This is the inboard wall of a crawler's side beam, 300 a year, standing 160 mm from its partner; measured from the driving axle (x = 0) and the ground (z = 0), it begins against a plate at x = 260 and holds five M16 roller bolts at x = 335 and every 319 mm on, z = 122, and one M12 bolt at x = 932, z = 344. Two crossbeams, 150 mm square tubes with 8 mm walls, meet it at x = 425 and 1,460, z = 263, and two 12 mm guide bars at z = 191 and 281 run along it to x = 1,900. Each bottom roller can push up with 30 kN on a 94 mm wide arch fixed to the wall, 5 mm in from its face; hoses cross into the rear tube at x = 422 to 455, z = 207 to 289, and a muddy belt runs below z = 53 and above z = 400.

The roller's blow settles the thickness. It acts 10 mm from the middle of a 10 mm plate, so 30,000 × 10 / (94 × 10² / 6) = 191 MPa in bending, plus 32 MPa direct: 223 MPa, which S355 bears.

The outline is laser cut, so it can follow the load. Lobes reach down to z = 94 at the rollers, leaving 28 mm of steel below each bolt's centre and 41 mm above the belt. Between them the edge stays at z = 122. Each lobe is at least 124 mm wide at its root, more than the arch it backs. One ear rises to z = 372 for the upper bolt.

The hose opening, 50 × 96 mm with 15 mm corners, lies wholly inside the rear tube's bore and leaves room for rubber edging. Four slots for each guide bar, 30.4 × 12.4 mm, take tenons that locate the bar and are plug welded from the far side.

CAD program (CadQuery, mm):

```python
"""Inner wall, drawn flat: x runs forward from the driving axle, y is the height above the ground (the brief's z), and z = 0 is the middle of the plate's thickness."""

from math import pi
import cadquery as cq

LINK_PITCH = 52.5
TEETH = 23
LUG_TOP = 36
HORN_TIP = -41
PITCH_R = LINK_PITCH * TEETH / (2 * pi)
AXLE_Z = PITCH_R + LUG_TOP
ROLLERS, ROLLER_FIRST, ROLLER_STEP, TOP_ROLLER_X = 5, 335, 319, 932
ROLLER_D, TOP_ROLLER_D = 90, 70
ROLLER_XS = [ROLLER_FIRST + k * ROLLER_STEP for k in range(ROLLERS)]
ROLLER_Z = LUG_TOP - HORN_TIP + ROLLER_D / 2
TOP_ROLLER_Z = AXLE_Z + PITCH_R + HORN_TIP - TOP_ROLLER_D / 2
SIDES = (-1, 1)
WALL_T = 10
BEAM_REAR, BEAM_NOSE, BEAM_BOTTOM, BEAM_TOP, NOSE_BOTTOM = 260, 1900, 122, 308, 150
LOBE_Z, LOBE_FOOT, LOBE_ROOT = 94, 56, 124
EAR_TOP, EAR_FOOT, EAR_HEAD, EAR_CORNER = 372, 132, 52, 30
WALL_CORNER = 12
GUIDE_H = 12
SLIDE_PLAY = 1.5
TENONS, TENON_FIRST, TENON_SIZE, TENON_PLAY = 4, 1668, (30, 6), 0.2
CHEVRON_STEP = 65
TENON_XS = [TENON_FIRST + k * CHEVRON_STEP for k in range(TENONS)]
WAY_CORNER = 15
WALL_WAY_AT = (438, 249)
WALL_WAY = (50, 96)
BLOCK_H = 75
SLIDE_RISE = 7.5  # from the driving axle up to the midline between the guide bars
SLIDE_Z = AXLE_Z + SLIDE_RISE
GUIDE_Z = BLOCK_H / 2 + SLIDE_PLAY + GUIDE_H / 2
CLEARANCE = {8: 9, 10: 11, 12: 13.5, 16: 17.5, 24: 26}


def symmetric(points):
    """Half an outline, followed back by its image in the second axis."""
    return points + [(-a, b) for a, b in reversed(points)]


def wall_plate():
    """A wall of the side beam, with a lobe at each bottom roller, an ear for the top roller, and slots for the guide bars' tenons."""
    lobes = []
    for x in ROLLER_XS:
        lobes += [(x - LOBE_ROOT / 2, BEAM_BOTTOM), (x - LOBE_FOOT / 2, LOBE_Z), (x + LOBE_FOOT / 2, LOBE_Z), (x + LOBE_ROOT / 2, BEAM_BOTTOM)]
    ear = [(TOP_ROLLER_X + dx, z) for dx, z in symmetric([(EAR_FOOT / 2, BEAM_TOP), (EAR_HEAD / 2, EAR_TOP)])]
    outline = [(BEAM_REAR, LOBE_Z), *lobes[2:], (BEAM_NOSE, NOSE_BOTTOM), (BEAM_NOSE, BEAM_TOP), *ear, (BEAM_REAR, BEAM_TOP)]
    lower_corners = cq.selectors.BoxSelector((BEAM_REAR + 1, 0, -WALL_T), (BEAM_NOSE + 1, BEAM_TOP - 1, WALL_T))
    return (
        cq.Workplane("XY", origin=(0, 0, -WALL_T / 2))
        .polyline(outline)
        .close()
        .extrude(WALL_T)
        .edges("|Z")
        .edges(lower_corners)
        .fillet(WALL_CORNER)
        .edges("|Z")
        .edges(">Y")
        .fillet(EAR_CORNER)
        .faces(">Z")
        .workplane(origin=(0, 0, 0))
        .pushPoints([(x, ROLLER_Z) for x in ROLLER_XS])
        .hole(CLEARANCE[16])
        .pushPoints([(TOP_ROLLER_X, TOP_ROLLER_Z)])
        .hole(CLEARANCE[12])
        .pushPoints([(x, SLIDE_Z + way * GUIDE_Z) for x in TENON_XS for way in SIDES])
        .rect(TENON_SIZE[0] + 2 * TENON_PLAY, GUIDE_H + 2 * TENON_PLAY)
        .cutThruAll()  # slots for the guide bars' tenons
    )


# hose way into the crossbeam
hose_way = (
    cq.Workplane("XY")
    .box(*WALL_WAY, 2 * WALL_T)
    .edges("|Z")
    .fillet(WAY_CORNER)
    .translate((*WALL_WAY_AT, 0))
)

result = wall_plate().cut(hose_way)
```
